- Guards the outer side of a track sprocket against branches and holds the stub that supports its outer bearing.
- Datum: the sprocket's axis, and the outer edge of the foot plate.
- Foot plate: top face 114.5 mm below the axis, 38 mm deep inward from the datum edge and 184 mm long. The part is welded onto it. Its two M8 bolts, 80 mm to each side of the axis, have 24 mm washers.
- Stub: 17 mm, on the axis, welded in. Its collar meets the part 3 mm inside the datum edge.
- Room: the track's lugs pass over the top at 76 mm from the axis. The turning hub, 56 mm across, ends 8 mm inside the datum edge.
- Load: 550 N at the stub, mostly fore and aft.
- 800 a year; mud and wet grass.

A flat plate is strong fore and aft but limp sideways, so I fold its two long edges inward. 3 mm mild steel puts the plate's inner face exactly where the stub's collar meets it, with the outer face flush with the foot.

The outline is an A. The base is 124 mm wide, which leaves 6 mm to each bolt's washer. The top is an arc of 37 mm radius that peaks 40 mm above the axis, well inside the lugs' path.

The flanges are 34 mm deep at the foot, where they nearly span the foot plate, and taper to 16 mm at the top. They pass outside the turning hub.

An arch 72 mm wide and 54 mm high is cut out at the bottom. At the foot, each remaining leg is 26 mm wide. With half the load on each, 275 × 54 = 14.9 N m gives about 44 MPa, even without the flanges' help.

The stub's hole is 17.3 mm. Laser and press brake make the shape without dies of its own.

The part in CadQuery (millimetres):

```python
"""Tower. The sprocket's guard and outer support. Its origin is on the sprocket's axis, in the outer face; the flanges point to -z."""

import math
import cadquery as cq

PLATE = 4  # the foot plate's thickness
B2203 = (17, 40, 16)
SPROCKET_Z = 278
BEAM_TOP = 148
PAD_T = 10
SHIM_T = 1.5
TOWER_T, TOWER_R, TOWER_BASE, ARCH_W, ARCH_H = 3, 41, 62, 72, 54
TOWER_Z = BEAM_TOP + PAD_T + SHIM_T + PLATE


def polar(r, angle):
    return r * math.cos(math.radians(angle)), r * math.sin(math.radians(angle))


def tangent(a, b):
    """Angle of the normal of the line that touches circles a and b, each (u, v, radius), on its right."""
    return math.degrees(math.atan2(b[1] - a[1], b[0] - a[0]) - math.acos((a[2] - b[2]) / math.dist(a[:2], b[:2])))


drop, bend = TOWER_Z - SPROCKET_Z, 2 * TOWER_T
normal = tangent((TOWER_BASE, drop, 0), (0, 0, TOWER_R))
out, along = cq.Vector(*polar(1, normal)), cq.Vector(*polar(1, normal + 90))
start = cq.Vector(TOWER_BASE, drop) + along * 1.5
length = (out * TOWER_R - start).Length - 8

flange = (
    cq.Workplane(cq.Plane(origin=start, xDir=out, normal=along))
    .moveTo(-7, 0)
    .lineTo(-bend, 0)
    .tangentArcPoint((0, bend), relative=False)
    .lineTo(0, 34)
    .lineTo(-TOWER_T, 34)
    .lineTo(-TOWER_T, bend)
    .tangentArcPoint((-bend, TOWER_T), relative=False)
    .lineTo(-7, TOWER_T)
    .close()
    .extrude(length)
)
# the flange narrows toward the top
taper = (
    cq.Workplane(cq.Plane(origin=start, xDir=along, normal=out))
    .polyline([(0, -34), (length, -16), (length, -35), (0, -35)])
    .close()
    .extrude(-TOWER_T)
)

inside = start - out * bend
top = inside + along * (length + 3)
web = (
    cq.Workplane("XY")
    .moveTo(0, drop)
    .lineTo(inside.x - 2, drop)
    .lineTo(inside.x, inside.y)
    .lineTo(top.x, top.y)
    .radiusArc((0, TOWER_R - bend + 5), -(TOWER_R - bend + 2))
    .close()
    .extrude(-TOWER_T)
)

tower = web.union(flange.cut(taper)).mirror("YZ", union=True)
arch = cq.Workplane("XY").center(0, drop).slot2D(2 * ARCH_H, ARCH_W, 90).extrude(-TOWER_T)
bore = cq.Workplane("XY").circle(B2203[0] / 2 + 0.15).extrude(-TOWER_T)

result = tower.cut(arch).cut(bore)
```
